Water and dirt must stay out of the open gap around a truck's parking brake. Two fixed steel rims, both 83 mm in diameter, lie 10 mm apart; the first is only 2.8 mm wide and ends against an 84 mm boss. Between them an 81 mm steel plate moves 0.3 mm along the axis and must not be touched. A 6 mm slot for the brake's lead cuts the second rim from the gap outward; the rubber that fills it ends 0.2 mm below the rim's surface. Surplus lithium grease from the gears can drip onto the part from a relief valve above it. Fitters take the part off by hand to measure the brake's gap, then put it back. 3,000 a year.

A stretched rubber ring needs no fastener and comes off by hand. It is nitrile rubber, pressed round a mandrel, from which the ring is stripped. EPDM stands up to water too, but it swells in mineral-oil grease, and growth of only 1.7 % would take away the band's whole grip. Nitrile bears water and hardly swells in this grease. Ozone in the air cracks it where it is held stretched, so the mix contains a protective wax.

The bore is moulded at 81.6 mm and stretches 1.7 % onto the 83 mm rims. Even where nothing supports it, that bore stays larger than the moving plate.

At 15.7 mm wide, the band bridges the gap with 2.5 mm on the narrow rim, 0.3 mm short of the boss, and 3.2 mm on the other. Its edges are 2.2 mm thick where they grip, and the waist between them narrows to 1.5 mm.

The band can't seal across the lead's slot by itself: so light a stretch can't press it into the 0.2 mm hollow there. The brake body's designer is therefore asked to have potting compound fill the slot flush with the round of the 83 mm rim, along at least the 3.2 mm that the band covers. The band's bore stays plain, so it goes back on at any angle.

CAD program (OpenSCAD, mm):

```openscad
// Dust band.

$fn = 360;

BAND_D = 86;
BAND_WAIST_D = 84.6;
BAND_Z = [80.3, 96];
BAND_LAND = 5;
BAND_BORE = 81.6;  // as moulded in nitrile rubber, before it is stretched on

ARC_STEPS = 10;

function unit(v) = v / norm(v);

// The arc of radius r that rounds corner p between its neighbours a and b.
function fillet(a, p, b, r) =
    let (
        u = unit(a - p),
        v = unit(b - p),
        half = acos(u * v) / 2,
        centre = p + unit(u + v) * r / sin(half),
        start = p + u * r / tan(half) - centre,
        angle = atan2(start[1], start[0]),
        sweep = sign(cross(p - a, b - p)) * (180 - 2 * half)
    )
    [for (i = [0 : ARC_STEPS])
        let (t = angle + sweep * i / ARC_STEPS)
        centre + r * [cos(t), sin(t)]];

// The half section of a round piece, from its rows: diameter, z, fillet radius.
module half_section(outline) {
    points = [for (row = outline) [row[0] / 2, row[1]]];
    n = len(points);
    polygon([
        for (i = [0 : n - 1])
            each outline[i][2] > 0
                ? fillet(points[(i + n - 1) % n], points[i], points[(i + 1) % n], outline[i][2])
                : [points[i]]
    ]);
}

z0 = BAND_Z[0];
z1 = BAND_Z[1];

module band() {
    rotate_extrude()
        half_section([
            [BAND_BORE, z0, 0],
            [BAND_D, z0, 0.6],
            [BAND_D, z0 + BAND_LAND + 1, 2],
            [BAND_WAIST_D, (z0 + z1) / 2 + 0.5, 0.5],
            [BAND_D, z1 - BAND_LAND + 1, 2],
            [BAND_D, z1, 0.6],
            [BAND_BORE, z1, 0]
        ]);
}

band();
```
